Each digit of a prosthetic hand is driven by a small motor whose shaft, 2 mm across with a flat, turns a brass wheel. The wheel has 60 teeth of module 0.3, cut with a profile shift of -0.35 and 2.5 mm wide, and its axis lies 10.95 mm from the shaft. The pinion has the last 3 mm of the shaft to sit on, in a recess 5.4 mm across. It passes on 10.7 mN m at the motor's limit and turns at up to 13,000 rpm, greased and enclosed in the hand. With five digits in each hand, 1,000 are needed a year.

The centre distance settles the tooth count: 2 x 10.95/0.3 - 60 = 13. Thirteen teeth would be undercut at a 20 degree pressure angle, so the pinion is shifted out by 0.35. That answers the wheel's shift and keeps the distance.

The tip circle is then 4.71 mm, clear of the recess, and the root leaves 0.66 mm of metal round the bore.

The teeth are 3 mm wide, a quarter of a millimetre more than the wheel at each side, so small errors in height don't cost any contact.

The smaller gear meets each tooth 4.6 times as often as the wheel does. I make it of stainless 303 to run against brass. The blank is turned and reamed in one chucking, then hobbed on its bore.

The bore is 2.04 mm, which leaves a film for retaining compound. At the limit the bond sees 10.7 N on 19 mm², under 0.6 MPa.

The part in CadQuery (millimetres):

```python
"""Pinion."""

import math
import cadquery as cq


def polar(r, angle, centre=(0, 0)):
    return centre[0] + r * math.cos(math.radians(angle)), centre[1] + r * math.sin(math.radians(angle))


MODULE = 0.3
PINION_TEETH = 13
SHIFT = 0.35
BACKLASH = 0.03
PINION_BORE = 2.04
PINION_D = MODULE * (PINION_TEETH + 2 + 2 * SHIFT)
PINION_W = 3
teeth = PINION_TEETH
shift = SHIFT
tip_d = PINION_D
width = PINION_W
bore = PINION_BORE

pitch_r, pressure = MODULE * teeth / 2, math.radians(20)
base_r, root_r = pitch_r * math.cos(pressure), pitch_r - (1.25 - shift) * MODULE


def flank(r, middle, side):
    roll = math.acos(min(base_r / r, 1))
    half = (MODULE * (math.pi / 2 + 2 * shift * math.tan(pressure)) - BACKLASH) / (2 * pitch_r) + math.tan(pressure) - pressure - math.tan(roll) + roll
    return polar(r, middle + side * math.degrees(half))


profile = cq.Workplane("XY").moveTo(*flank(root_r, 0, -1))
for k in range(teeth):
    middle = 360 * k / teeth
    up, down = ([flank(r, middle, side) for r in (root_r, pitch_r, tip_d / 2)] for side in (-1, 1))
    profile = (
        profile.threePointArc(up[1], up[2])
        .lineTo(*down[2])
        .threePointArc(down[1], down[0])
    )
    if k < teeth - 1:
        profile = profile.lineTo(*flank(root_r, 360 * (k + 1) / teeth, -1))

gear = (
    profile.close()
    .extrude(width)
    .faces(">Z")
    .workplane(origin=(0, 0, 0))
    .hole(bore)
)

result = gear
```
